- Holds a vial down while a sampling needle is pulled out of its slit lid.
- Datum: the vial's support level, where the needle's plane meets a flat upright face. The needle, 3 across, moves 55.6 in front of the face.
- Vials: 30 across, tops at 105; they are lifted to 109 when the magazine is drawn off forward.
- The raised needle's tip stops at 113.5.
- The needle's carrier, 6 thick, lies in the needle's plane. Its upright moves from 8 to 22 in front of the face; its arm comes down to 114.5.
- The face has M3 threads 13.5 to the left of that plane, at 121.5 and 134.5.
- Pull: 40 N; a jammed lid can raise it to 80 N, where the drive stalls.
- Drips of sample.

Between the lifted vials at 109 and the needle's tip at 113.5 there is room for a thin plate only. A 2 mm sheet of quarter-hard 301 stainless steel with its underside at 110.5 leaves 1.5 below and 1 above. It is laser-cut, bent once across the rolling direction and left bare.

The needle's carrier blocks the direct way to the face. So the arm, 24 wide, runs out beside it and turns in toward the needle only beyond 30, past the carrier's upright. The head ends in a fork with a 7 mm slot, open to the front, which bears on the lid either side of the needle.

At 40 N the upright sees 40 x 54.6 / ((24 - 3.4) x 2² / 6) = 159 MPa at its lower screw hole, and the fork springs up by about 1 mm. An 80 N stall doubles both, to 318 MPa and about 2 mm. Aluminium sheet, with a yield of 193, would be 125 over it and stay bent, and a fork left more than 2 too high is struck by the carrier's arm on the next stroke. The steel yields at about 515 MPa, so the fork springs back even from a badly jammed lid.

The model, in CadQuery:

```python
"""Stripper. The origin lies on the upright face, 40.5 to the right of the brief's datum and 10.5 below it; y runs into the face, z up."""

import math
import cadquery as cq

CLEAR = {3: 3.4, 4: 4.5, 5: 5.3}
SHEET = 2  # stainless steel 301, quarter-hard: aluminium would stay bent after a stall
VIAL_CIRCLE = 310
VIAL_H = 105  # vials of 30 stand on the disc, open or with slit lids
NEEDLE_ANGLE = 95  # the sampling place, from +x
DISC_Z = 18.5
DISC_T = 4
DISC_TOP = DISC_Z + DISC_T
CARRIER_H = 3.5
MAGAZINE_LIFT = CARRIER_H + 0.5
NEEDLE_X, NEEDLE_Y = (VIAL_CIRCLE / 2 * f(math.radians(NEEDLE_ANGLE)) for f in (math.cos, math.sin))
ARM_Z = 4
ARM_T = 8
ARM_TOP = ARM_Z + ARM_T
MODULE_AT = cq.Vector(27, 210, ARM_TOP)
MAST_X = round(NEEDLE_X - MODULE_AT.x, 1)
STRIPPER_Z, STRIPPER_X, STRIPPER_H, STRIPPER_SLOT = DISC_TOP + VIAL_H + MAGAZINE_LIFT + 1.5 - MODULE_AT.z, (-70, -46), 30, 7
STRIPPER_HEAD = [(STRIPPER_X[0], -30), (STRIPPER_X[0], -48), (-54, -66), (-28, -66), (-28, -46), (STRIPPER_X[1], -30)]
STRIPPER_BOLTS = [(-54, STRIPPER_Z + z) for z in (11, 24)]


neck, needle_y = STRIPPER_HEAD[0][1], NEEDLE_Y - MODULE_AT.y

# A folded section: inside radii are one thickness.
bracket = (
    cq.Workplane("YZ", origin=(STRIPPER_X[0], 0, 0))
    .moveTo(neck, STRIPPER_Z)
    .lineTo(-2 * SHEET, STRIPPER_Z)
    .tangentArcPoint((0, STRIPPER_Z + 2 * SHEET), relative=False)
    .lineTo(0, STRIPPER_Z + STRIPPER_H)
    .lineTo(-SHEET, STRIPPER_Z + STRIPPER_H)
    .lineTo(-SHEET, STRIPPER_Z + 2 * SHEET)
    .tangentArcPoint((-2 * SHEET, STRIPPER_Z + SHEET), relative=False)
    .lineTo(neck, STRIPPER_Z + SHEET)
    .close()
    .extrude(STRIPPER_X[1] - STRIPPER_X[0])
)

head = (
    cq.Workplane("XY", origin=(0, 0, STRIPPER_Z))
    .polyline(STRIPPER_HEAD)
    .close()
    .extrude(SHEET)
    .edges("|Z")
    .filter(lambda e: e.Center().y < neck - 1)
    .fillet(3)
)
slot = (
    cq.Workplane("XY", origin=(MAST_X, needle_y - 10, STRIPPER_Z))
    .slot2D(20 + STRIPPER_SLOT, STRIPPER_SLOT, 90)
    .extrude(SHEET)
)
bolts = cq.Workplane("XZ").pushPoints(STRIPPER_BOLTS).circle(CLEAR[3] / 2).extrude(SHEET)

result = bracket.union(head.cut(slot)).cut(bolts)
```
